Under the tail of a toy car, a floor has to close a 25 mm wide body channel while letting the gears through; the channel's lips are 22 mm over their outsides, end 3.1 mm below the rear axle, and carry 0.3 mm hooks 1.3 mm above those ends. From the middle of the rear axle, 2 mm shafts cross at 0 and 14 mm forward, a 21 mm gear on the first lies 3.8 to 5.8 mm left of the middle, and the second carries a 9 mm gear from 2.5 to 7 mm left and a 21 mm gear from 7 to 9 mm left. Motor leads come down from 22 mm forward, so the floor must end before them. Nothing but its own weight loads it, and the yearly need is 2,000.

The channel's hooks call for a matching snap, which the trunking's PVC lid has as extruded. I take 31 mm of it, from 13 mm behind the axle to 18 mm ahead, short of the leads.

Its lips rise to 0.4 mm above the shafts' centreline, so they would foul the wire. One cutter lowers lips and ribs to 2 mm below the centreline, over 5 mm under the axle and from 11.5 mm forward to the front end. That leaves 1 mm under each shaft.

All three gears reach down to the floor's level or through it. The window runs from 1.5 to 10.4 mm left and from 11 mm behind the axle out through the front end, with about 1 mm to the nearest gear at the side and rear. It takes away all but 2 mm of the left rib, so the snap can't be trusted alone and the lips are cemented as well.

The part in CadQuery (millimetres):

```python
"""Rear lid."""

import cadquery as cq

WALL = 0.9
HALF = 12.5
ROOF, FLOOR = 12, -4
DECK = FLOOR + WALL  # the channel's lips stand on it
CREASE_DEPTH, NECK_DEPTH, HOOK_DEPTH = 11.2, 12.4, 13.8
NECK_HALF = 11
LATCH_PLAY = 0.1
RIB_HALF, RIB_HEIGHT, RIB_LEAN = 9.7, 6, 1.2
RIB_KNEE = 4  # each rib bears at the top of the channel's lip, so that it is long enough to spring as the hook passes
LID_GRIP = 0.1  # each rib stands this far into the channel's lip, so that the lid doesn't rattle
REAR_LID_END = 18
REAR_LID_FROM = -13
SHAFT_NOTCH, STUB_TOP = 5, -2
GEAR_WINDOW_FROM, GEAR_WINDOW_RIGHT, GEAR_WINDOW_LEFT, GEAR_WINDOW_CORNER = -11, 1.5, 10.4, 1.5
MODULE = 0.5
GEAR_TEETH, SMALL_TEETH = 40, 16
COUNTERSHAFT = MODULE * (GEAR_TEETH + SMALL_TEETH) / 2


def both_sides(points):
    """Closes a half outline about its first coordinate's zero."""
    return [*points, *[(-a, b) for a, b in reversed(points)]]


def lid_section():
    """Across the lid, in (left, up): floor, two lips whose barbs lie over the channel's hooks, and two ribs that press the channel against them."""
    barb, rib_top = NECK_HALF, FLOOR + RIB_HEIGHT
    knee_half, rib_knee = NECK_HALF - WALL + LID_GRIP, FLOOR + RIB_KNEE
    return both_sides([
        (HALF, FLOOR), (HALF, ROOF - CREASE_DEPTH - 4 * LATCH_PLAY), (HALF - 2 * LATCH_PLAY, ROOF - CREASE_DEPTH - 4 * LATCH_PLAY),
        (barb, ROOF - NECK_DEPTH - LATCH_PLAY), (barb, ROOF - HOOK_DEPTH + LATCH_PLAY / 2), (HALF - WALL, ROOF - HOOK_DEPTH + LATCH_PLAY / 2), (HALF - WALL, DECK),
        (RIB_HALF, DECK), (knee_half, rib_knee), (knee_half - RIB_LEAN, rib_top), (knee_half - RIB_LEAN - WALL, rib_top),
        (knee_half - WALL, rib_knee), (RIB_HALF - WALL, DECK)])


length = REAR_LID_END - REAR_LID_FROM
lid = (
    cq.Workplane("YZ", origin=(REAR_LID_FROM, 0, 0))
    .polyline(lid_section()).close()
    .extrude(length)
    .edges("|X and <Z").fillet(WALL / 2)
)

# lips and ribs are cut down under the axle, and from the countershaft on
for x, width in ((0, SHAFT_NOTCH), (COUNTERSHAFT, length)):
    notch = (
        cq.Workplane("XZ")
        .moveTo(x - SHAFT_NOTCH / 2, STUB_TOP)
        .rect(width, RIB_HEIGHT, centered=False)
        .extrude(2 * HALF, both=True)
    )
    lid = lid.cut(notch)

# the gears' window
window = (
    cq.Workplane("XY", origin=(GEAR_WINDOW_FROM, GEAR_WINDOW_RIGHT, FLOOR))
    .box(2 * length, GEAR_WINDOW_LEFT - GEAR_WINDOW_RIGHT, RIB_HEIGHT, centered=False)
    .edges("|Z").fillet(GEAR_WINDOW_CORNER)
)

result = lid.cut(window)
```
